The operator must see carriers run out through a box at the end of a conveyor, but not reach them from above. Design the cover for the box's top. Datum: the box's front left corner.

- The box is 615 mm wide and 500 deep; its left, right and rear edges are level and support the cover.
- At the front a 3 mm flap closes the box. Two finger tabs on it stand 20 mm above the top and must swing forward freely.
- Bars under the front and rear edges have M5 threads, 10 mm deep, at x = 23 and 584, y = 13 and 488.
- People put a hand on it: 100 N in the middle, without breaking.
- Indoors, with temperature swings of 20 K.
- The cover comes off for service with a hand tool. 20 a year.

It has to be clear and survive a blow, which rules out glass and makes polycarbonate safer than acrylic. A flat sheet is enough, routed to size on a vacuum table.

The lid is 615 mm wide and 495.5 deep. It starts 4.5 mm behind the front corner, which leaves a gap of 1.5 mm to the tabs of the closed flap. The lid can slide forward by the 0.8 mm of play at its screws; with no gap it would then keep the flap from shutting, but here 0.7 mm stays free. Corners are rounded to 3 mm.

At 4 mm thick and carried along its edges, it sags by less than 25 mm under 100 N in the middle, which polycarbonate takes without breaking.

Four M5 screws hold it. Polycarbonate grows about 0.7 mm over the 561 mm between them in a swing of 20 K. The holes are therefore 6.6 mm, with 0.8 mm of play all round each screw, so the sheet can move and doesn't crack at the holes. The screws' 9.5 mm heads still cover them.

The part in build123d (millimetres):

```python
"""Box lid."""

import math
from itertools import product as combinations
from build123d import *

UP = (0, 0, 1)
RIGHT = (1, 0, 0)
BACK = (0, 1, 0)
ADD, CUT = Mode.ADD, Mode.SUBTRACT


def grid(x, y, z):
    """Every point that the given coordinates make; each is a number or several."""
    return list(combinations(*(v if isinstance(v, tuple) else (v,) for v in (x, y, z))))


clear = {3: 3.4, 4: 4.5, 5: 5.5, 6: 6.6, 8: 9, 10: 11, 12: 13.5, 16: 17.5}
loose = {5: clear[6], 6: clear[8]}  # holes that go over a weldment's threads
sheet = 2
box = (615, 500, 456)
flap_t = 3
lid_t = 4
lid_gap = 1.5  # to the flap's tabs; the lid can slide 0.8 forward at its screws
box_bar = 20
lid_screw_x = (23, 584)
lid_screw_y = (flap_t + box_bar / 2, box[1] - sheet - box_bar / 2)


def facing(points, way):
    return [Plane(p, z_dir=way).location for p in points]


def flat(normal, at):
    """The sketch plane square to an axis, on which x, y, z keep their order: (y, z), (x, z) or (x, y)."""
    return {"x": Plane.YZ.offset(at), "y": Plane.XZ.offset(-at), "z": Plane.XY.offset(at)}[normal]


def prism(corners, normal, limits, mode=ADD):
    """An outline extruded between two limits; a corner's third number is its radius."""
    with BuildSketch(flat(normal, limits[0])) as outline:
        Polygon(*(c[:2] for c in corners), align=None)
        for radius in sorted({c[2] for c in corners if len(c) > 2 and c[2]}):
            spots = [c[:2] for c in corners if len(c) > 2 and c[2] == radius]
            fillet([v for v in outline.vertices() if any(math.dist((v.X, v.Y), s) < 1e-4 for s in spots)], radius)
    extrude(outline.sketch, limits[1] - limits[0], dir={"x": RIGHT, "y": BACK, "z": UP}[normal], mode=mode)


def block(x, y, z, mode=ADD, r=0, along="z"):
    """A box between limits, with its edges along one axis rounded to r."""
    u, v, w = {"x": (y, z, x), "y": (x, z, y), "z": (x, y, z)}[along]
    prism([(u[0], v[0], r), (u[1], v[0], r), (u[1], v[1], r), (u[0], v[1], r)], along, w, mode)


def revolved(profile, points=((0, 0, 0),), way=UP, mode=ADD):
    """A profile of (radius, height) turned about the axis through each point; a corner's third number is its radius."""
    with BuildSketch(Plane.XZ) as half:
        Polygon(*(c[:2] for c in profile), align=None)
        for r, z, radius in (c for c in profile if len(c) > 2):
            fillet(half.vertices().sort_by_distance((r, z, 0))[0], radius)
    shape = Solid.revolve(half.sketch.face(), 360, Axis.Z)
    with Locations(*facing(points, way)):
        add(shape, mode=mode)


def rod(d, limits, points=((0, 0, 0),), way=UP, bore=0, mode=ADD):
    revolved([(bore / 2, limits[0]), (d / 2, limits[0]), (d / 2, limits[1]), (bore / 2, limits[1])], points, way, mode)


def drill(points, way, d, deep):
    rod(d, (-deep, 0), points, way, mode=CUT)


with BuildPart() as part:
    block((0, box[0]), (flap_t + lid_gap, box[1]), (0, lid_t), r=3)
    drill(grid(lid_screw_x, lid_screw_y, lid_t), UP, loose[5], lid_t)

result = part.part
```
